Needed 1,000 times a year, this piece joins a robot's last joint to the tool flange, passes 70 N m and four thin leads, and must keep out water jets. From the 85 mm shoulder that the joint's cover ring stands on (z toward the arm), the joint's 68 mm spigot reaches z −2, where it stops and squeezes the O-ring round its tip, has eight radial M4 threads at z 4.5 and a 3 mm dowel on a 59 mm circle, and its cover ring needs an 81.5 mm seat up to z 9. On the other side the flange's 60 mm sleeve ends at z −9.5, with eight M4 threads and a 3 mm dowel on a 52 mm circle; round it stands a light ring of 80 mm bore and 85 mm outside, which also starts at z −9.5, with an O-ring in its chamfered inner edge, and a circuit board's face lies at z −14.4. The board's plugs and cable tie, within a 40 mm circle, rise to z −3.8.

Everything here is round and must run true from joint to tool, so I turn it from 6061-T6 bar, 85 mm across.

The spigot's socket is on one side. On the other, a 2 mm lip does two jobs: its 60.02 mm inside centres the sleeve, and its 79.8 mm outside centres the light ring. It stays 2.9 mm clear of the board. The light ring's O-ring seals in the corner at the lip's root, and the spigot's on the socket's floor, outside all the holes there.

The sleeve's eight M4 screws go in from the socket's floor. Their heads sink 4.3 mm, so the spigot passes over them, and 3.2 mm of metal stays beneath. At 70 N m each takes 70 / (8 × 0.026) = 340 N. Flats milled on the neck sink the radial screws' heads under the cover ring, and a 42 mm bore passes the leads and clears the board's plugs and cable tie by at least 1 mm.

CAD program (build123d, mm):

```python
"""Tool body."""

import math
from collections import namedtuple
from functools import cache
from build123d import *

LEAD = 0.5  # lead-in chamfers
PLAY = 0.04  # pilots lie this much under their bores
HEAD_SINK, HEAD_POCKET_R, BAND_STEP = 0.2, 3, 1.5  # the link screws' heads lie so far under their neck, in milled pockets; beyond the neck a band's seat is so much larger
DOWEL = 3
SEAM_GAP, SINK = 0.5, 2  # air at a turning seam; how far a spigot passes its socket's shoulder
PILOT, REAR_PILOT, REAR_PLATE_T, REAR_BOSS = 2, 2.5, 5.5, 2.5
SHAFT_SEAL_W = 4
SEAL_RIB = 1.5
CLIP_EDGE = 1.5
BRAKE_SINK = 0.5
BOARD_T = 1.6
PAD_FITTED = 0.8
HEAT_PLATE_H = 6
HEAT_LAND = 8
TIE_DOWN = 3
POST_Y = 10.5
RING_RISE = 4
SENSOR_GAP = 1.4
SENSOR_PLUG_IN = 4.5
TRUNK_WIRE, WRIST_WIRE = 2.3, 1.5  # the harness: 2 and 0.75 mm2, finest-stranded, in FEP
POSTS = {TRUNK_WIRE: ("Trunk", 22), WRIST_WIRE: ("Wrist", 17)}  # the cable posts' names and lengths
SKIRT = 1.8
Seat = namedtuple("Seat", "kind x y turn drop")
CLEAR = {2: 2.4, 2.5: 2.9, 3: 3.4, 4: 4.5, 5: 5.5, 6: 6.6, 8: 9}
CLEAR_FINE = {4: 4.3, 5: 5.3, 6: 6.4}
HEAD = {2: 3.8, 2.5: 4.5, 3: 5.5, 4: 7, 5: 8.5, 6: 10}
COUNTERBORE = {2.5: 5, 3: 6, 4: 7.5, 5: 9, 6: 10.5}
BEARINGS = {6701: (12, 18, 4), 6703: (17, 23, 4), 6705: (25, 32, 4), 6804: (20, 32, 7), 6805: (25, 37, 7), 6806: (30, 42, 7), 6807: (35, 47, 7), 6907: (35, 55, 10), 6908: (40, 62, 12)}


def sin(angle):
    return math.sin(math.radians(angle))


def cos(angle):
    return math.cos(math.radians(angle))


def circle(d, count, first=0.0):
    """Evenly spaced points on a pitch circle."""
    return [(d / 2 * cos(first + 360 * k / count), d / 2 * sin(first + 360 * k / count)) for k in range(count)]


class Size:
    """One size of joint: its named sizes, and the stations along its axis that follow from them."""

    def __init__(j, name, **sizes):
        j.name = name
        vars(j).update(sizes)
        j.front, j.rear, j.tail = BEARINGS[j.front_bearing], BEARINGS[j.rear_bearing], BEARINGS[j.tail_bearing]
        j.neck, j.nose_d, j.tube_d = j.seam - SEAM_GAP, j.nose_seal[0], j.tail[0] + 1
        j.rear_bore, j.chamber_d = j.stator_d - 3, j.d - 2 * j.wall
        j.deck_d, j.tube_seat = j.chamber_d - 2.5, j.tube_d + 2
        j.z_rim = j.rim + SKIRT / cos(j.rim_tilt)  # the housing's rim, inside the cap's bead
        j.z_socket = -j.face - j.seam  # the shoulder of the link that the output carries
        j.z_flange = j.z_socket - SINK
        j.z_collar = -j.face + j.seal_w + 1
        j.z_gear = j.z_collar - PILOT
        j.z_cross = j.z_gear + j.spline_w
        j.z_plate = j.z_gear + j.gear_w
        j.z_shelf = j.z_plate + j.plate_t
        j.z_clip = j.z_shelf - CLIP_EDGE - j.clip_t
        j.z_front = j.z_clip - j.front[2]  # the front bearing, between its rib and its circlip
        j.z_hub = j.z_front - SEAL_RIB - SHAFT_SEAL_W
        j.z_stack = j.z_shelf + 0.5 + j.coil
        j.z_pilot = j.z_stack + j.stack + j.coil + 0.5
        j.z_rear = j.z_pilot - REAR_BOSS  # the rear bearing reaches in between the coils' heads
        j.z_deck = j.z_pilot + REAR_PILOT
        j.z_brake = j.z_deck + REAR_PLATE_T
        j.z_recess, j.z_hub_seat = j.z_brake - BRAKE_SINK, j.z_brake + 5.5  # where the brake and the motor's code ring stand
        j.z_tail = j.z_brake + j.brake_w - 0.5
        j.z_code = j.z_brake + j.brake_w + RING_RISE
        j.z_encoder = j.z_code + SENSOR_GAP
        j.z_heat = j.z_encoder + BOARD_T
        j.z_guide = j.z_heat + 0.5  # the tail bearing
        j.z_drive = j.z_heat + HEAT_PLATE_H
        j.z_pad = j.z_drive - PAD_FITTED
        j.z_top = j.z_drive + BOARD_T
        j.z_web = j.z_gear - j.web
        j.z_head = j.z_web - 1.5  # the output tube's head
        j.z_nose_seal = j.z_gear - j.nose_seal[2]
        j.link_seat = j.neck_d / 2 - j.link_m - HEAD_SINK  # the radius at which the link screws bear
        j.link_grip = j.link_seat - j.spigot_d / 2
        j.band_d, j.code_hub = j.neck_d + BAND_STEP, j.tail_d + 5.5
        j.link_angles = [(k + 0.5) * 360 / j.link_n for k in range(j.link_n)]
        j.dowel_at = circle(j.dowel_pcd, 1, 90 + 90 / j.link_n)[0]
        j.gear_holes, j.gear_dowel = circle(j.gear_pcd, j.gear_n, 180 / j.gear_n), circle(j.gear_pcd, 1, 180)
        j.output_holes = circle(j.output_pcd, j.link_n)
        j.wave_holes = circle(j.wave_pcd, 4, 45)
        j.pillars = circle(j.pillar_pcd, j.pillar_n, 180 / j.pillar_n)
        j.plate_holes, j.plate_dowel = circle(j.plate_pcd, j.pillar_n, 180 / j.pillar_n + j.plate_turn), circle(j.plate_pcd, 1, 120)
        j.encoder_holes = [circle(j.pillar_pcd, 1, turn)[0] for turn in j.encoder_ears]
        j.brake_holes = circle(j.brake_d - 7, 3, 60)
        j.earth_at = circle(j.deck_d - 8.5, 1, j.earth_turn)[0]  # beyond the boards' flat, where a key reaches it
        j.post_at = circle(j.deck_d - 8.5, 1, math.degrees(math.asin(2 * POST_Y / (j.deck_d - 8.5))))[0]
        j.z_tie = j.z_brake + POSTS[j.wire][1] - TIE_DOWN
        rows = sorted({round(x) for x, _ in j.pillars})
        j.cap_pillars = [j.cap_pillar[rows.index(round(x))] for x, _ in j.pillars]  # longer where the cap is higher
        j.board_d, j.encoder_d, j.heat_rim = j.pillar_pcd + 7.8, j.motor_code + 4, j.pillar_pcd - HEAT_LAND
        j.sensor_plug_x = j.encoder_d / 2 - SENSOR_PLUG_IN


SMALL = Size(
    "Small", d=85, port_d=84, blend=8, face=56, seam=9.5, blue_w=4.5, band_w=19, rim=34, rim_tilt=22, cap_top=61, cap_edge=11, pillar_n=3, pillar_pcd=69,
    wall=3, cap_wall=2, glide_t=1, neck_d=81.5, spigot_d=68, spigot_play=0.05, throat_d=50, throat_t=3.5, cord=1, link_m=4, link_n=8, link_len=10, link_at=4.5, dowel_pcd=59,
    seal_d=81, seal_w=4, pocket_d=43, web=8, gear=17, ratio=100, gear_d=79, gear_w=26.5, spline_d=60, spline_w=6.5, flex_d=43, race_d=65, brim=3,
    gear_m=3, gear_n=8, gear_pcd=73, gear_len=30, output_m=3, output_pcd=54, output_len=20, output_grip=8, wave_m=2.5, wave_pcd=23.5, wave_len=8,
    plate_t=3, hub_d=40.5, plate_ring=64, clip_t=1.5, clip_w=3.3, clip_groove=39, front_bearing=6805, rear_bearing=6804, tail_bearing=6701, shaft_seal=(30, 37, SHAFT_SEAL_W), nose_seal=(17, 23, 3), head_d=32, shaft_bore=14, flats=18, tail_d=17.5, tube_bore=10,
    stator_d=60, stator_bore=35, stack=16, coil=4, plate_m=3, plate_pcd=68, plate_turn=30, plate_len=12, brake_d=50, brake_w=13, brake_m=2.5, brake_len=16,
    motor_code=55.5, output_code=34, encoder_ears=(90, 270), board_bore=13, flat_x=27, lead_x=34, wire=WRIST_WIRE, tube_wire=WRIST_WIRE, motor_wire=WRIST_WIRE, swing=(42.5, 7.5, 0.55), crown=18.5, signal_arch=(16, 0), earth_turn=32, cap_pillar=(13, 18),
    plugs={"port": Seat("Bus plug", 23.3, 5, 180, 5), "tube": Seat("Bus plug", 14.2, 0, 0, None), "motor": Seat("Wrist motor plug", 22.5, -8, 0, -6), "port signal": Seat("Signal plug", 21.5, 15.5, 0, 11),
           "tube signal": Seat("Signal plug", 13.7, 10.3, 0, None), "brake": Seat("Brake plug", 22.5, -19, 0, -13), "thermistor": Seat("Thermistor plug", 16.5, -20.5, 0, -10.5), "encoder": Seat("Encoder plug", 15.5, 20.5, 0, 12)},
    windows=[(11, 35, -24, 25)], rim_gap=None,
    rated=40, peak=70, motor_nm=(0.55, 0.95), amps=6, brake_nm=0.6, waves=3, preload=90,
    grams=dict(flexspline=45, spline=70, wave=40, outer=190, inner=170, stator=185, rotor=45, brake=125, disc=10, motor_code=33, output_code=12, seal=12))
TOOL_BODY_H = 9.5
LIGHT_WALL = 2.5
LIGHT_LIP = 2
SLEEVE_D = 60
TOOL_BORE = 42
TOOL_SCREW_SINK = 4.3
SLEEVE_PCD = 52
SLEEVE_M = 4
TOOL_SCREWS = circle(SLEEVE_PCD, 8, 22.5)
TOOL_DOWEL = circle(SLEEVE_PCD, 1, 45)
DOWN = (Align.CENTER, Align.CENTER, Align.MAX)


def chamfered(corners):
    """The corners (d, z) or (d, z, chamfer) of a half section, as points (r, z)."""
    plain, points = [Vector(c[0] / 2, c[1]) for c in corners], []
    for k, corner in enumerate(corners):
        ways = [plain[k - 1], plain[(k + 1) % len(plain)]] if len(corner) > 2 else []
        points += [plain[k] + (way - plain[k]).normalized() * corner[2] for way in ways] or [plain[k]]
    return [(p.X, p.Y) for p in points]


def section(corners):
    """A half section in the XZ plane, to revolve about Z."""
    return Face(Wire.make_polygon([(r, 0, z) for r, z in chamfered(corners)]))


def on_face(points, z, up=True):
    """Places on a face square to Z, their z axes pointing out of it."""
    return [Pos(x, y, z) * Rot(0 if up else 180, 0, 0) for x, y in points]


def round_about(angles, r, z):
    """Places round Z, their z axes pointing outward."""
    return [Rot(0, 0, a) * Pos(r, 0, z) * Rot(0, 90, 0) for a in angles]


def drill(places, d, depth):
    with Locations(*places):
        Cylinder(d / 2, depth, align=DOWN, mode=Mode.SUBTRACT)


def countersink(places, d):
    with Locations(*(at * Pos(0, 0, LEAD) for at in places)):
        Cone(LEAD, d / 2 + LEAD, d / 2, align=DOWN, mode=Mode.SUBTRACT)


def socket_seats(j, at):
    return [at * p for p in round_about(j.link_angles, j.link_seat, j.link_at)]


def head_pockets(j):
    with BuildSketch() as pockets:
        with PolarLocations(j.link_seat, j.link_n, j.link_angles[0]):
            RectangleRounded(3 * j.link_m, HEAD[j.link_m] + 2 * HEAD_POCKET_R, HEAD_POCKET_R, align=(Align.MIN, Align.CENTER))
    return pockets.sketch


def socket(j, at):
    """The neck and bore that take a spigot, with the pockets and holes for its radial screws and the reamed hole for its dowel."""
    axis, way_in = Axis(at.position, Plane(at).z_dir), [at * Pos(*j.dowel_at, -SINK)]
    revolve(at * section([(j.spigot_d - 2, 0), (j.neck_d, 0), (j.neck_d, j.neck), (j.spigot_d - 2, j.neck)]), axis)
    revolve(at * section([(0, -SINK), (j.spigot_d, -SINK), (j.spigot_d, j.neck - LEAD), (j.spigot_d + 2 * LEAD, j.neck), (0, j.neck)]), axis, mode=Mode.SUBTRACT)
    extrude(at * head_pockets(j), j.neck, mode=Mode.SUBTRACT)
    drill(socket_seats(j, at), CLEAR_FINE[j.link_m], j.link_grip + 1)
    drill(way_in, DOWEL + PLAY / 2, j.throat_t + 1)
    countersink(way_in, DOWEL + 2 * LEAD)


LIGHT_BORE = SMALL.d - 2 * LIGHT_WALL


def tool_body_section():
    z = -TOOL_BODY_H
    return [(TOOL_BORE, z), (SLEEVE_D + PLAY / 2, z), (SLEEVE_D + PLAY / 2, z - LIGHT_LIP, LEAD), (LIGHT_BORE - 0.2, z - LIGHT_LIP, LEAD), (LIGHT_BORE - 0.2, z), (SMALL.d, z), (SMALL.d, 0), (TOOL_BORE, 0)]


@cache
def make_tool_body():
    with BuildPart() as body:
        revolve(section(tool_body_section()), Axis.Z)
        socket(SMALL, Location())
        drill(on_face(TOOL_SCREWS, -SINK), CLEAR[SLEEVE_M], TOOL_BODY_H)
        drill(on_face(TOOL_SCREWS, -SINK), COUNTERBORE[SLEEVE_M], TOOL_SCREW_SINK)
        drill(on_face(TOOL_DOWEL, -SINK), DOWEL + PLAY / 2, TOOL_BODY_H)
    return body.part


result = make_tool_body()
```
